Design the plate that joins a track drive to the end of its track frame. Datum: the sprocket's axis for height, the track's centre line for w, positive outboard.

In front is the frame's beam, a 60 mm square steel tube with 6 mm walls, centred at w 0 and height +38. It ends square. Behind is the drive's flat adaptor, held by four M10 screws from the rear at w 46 and 69, heights +90 and -90.

At full torque the track pulls the sprocket forward with 3.5 kN at w 0, and the drive reacts with 480 N m about the sprocket's axis. The track loops round all this: it is 180 mm wide, and its guide lugs pass between w 14 and 32, with tips 107 mm above and 111 mm below the axis. Outdoors, muddy. 300 a year.

The beam is central and the screws sit well outboard, so the plate must carry the pull sideways. The offset is 57.5 mm: 3,500 N x 57.5 mm = 201 N m, taken by screw pairs only 23 mm apart, which is 4.4 kN a screw. The 480 N m over 180 mm of height adds 1.3 kN. On an M10's 58 mm² that makes 98 MPa.

I use 15 mm S235, laser-cut, then drilled and tapped through, so each screw has 15 mm of thread. It is tumbled, welded and coated with the frame.

The outboard part is 200 mm high to hold the screws. Inboard it narrows to the beam, with at least 4 mm of plate beyond the tube's inboard side and top for the weld. Both inner corners of the tall part are cut back by 18 x 24 mm, because the guide lugs pass just there and a slack track comes closer.

The part in CadQuery (millimetres):

```python
"""Drive plate."""

import math
import cadquery as cq

BOTH = (-1, 1)
TRACK_PITCH = 72
TRACK_T = 30
CORD_DEPTH = 3.5
SPROCKET_TEETH = 12
SPROCKET_R = round(SPROCKET_TEETH * TRACK_PITCH / (2 * math.pi) - CORD_DEPTH)
SPROCKET_Z = TRACK_T + SPROCKET_R
BEAM = 60
BEAM_Z = 202
DRIVE_PLATE_T, DRIVE_PLATE_H, DRIVE_PLATE_W0, DRIVE_PLATE_W1 = 15, 200, 22, 82
DRIVE_CORNER = (18, 24)  # cut off both plates over the guide lugs
DRIVE_SCREWS = [(w, way * 90) for w in (46, 69) for way in BOTH]
WELD_LAND = 4


def outline(*points):
    """A polygon; a third number rounds that corner."""
    corners = [p[:2] for p in points]
    shape = cq.Sketch().polygon(corners + corners[:1])
    for x, y, radius in (p for p in points if len(p) > 2):
        shape = shape.vertices(cq.selectors.NearestToPointSelector((x, y, 0))).fillet(radius).reset()
    return shape


def drive_plate_half(way):
    """The corners that the drive plate shares with the adaptor plate, as (w, height)."""
    half, (across, along) = DRIVE_PLATE_H / 2, DRIVE_CORNER
    return [(DRIVE_PLATE_W1, way * half, 4), (DRIVE_PLATE_W0 + across, way * half, 4), (DRIVE_PLATE_W0, way * (half - along), 4)][::way]


def drive_plate_outline():
    beam, tip, land = BEAM_Z - SPROCKET_Z, -BEAM / 2 - WELD_LAND, BEAM / 2 + WELD_LAND
    return outline(*drive_plate_half(1), (tip, beam + land, 4), (tip, beam - land, 8), *drive_plate_half(-1))


plate = (
    cq.Workplane("XY")
    .placeSketch(drive_plate_outline())
    .extrude(DRIVE_PLATE_T)
    .faces(">Z")
    .workplane(origin=(0, 0, 0))
    .pushPoints(DRIVE_SCREWS)
    .hole(10)
)

result = plate
```
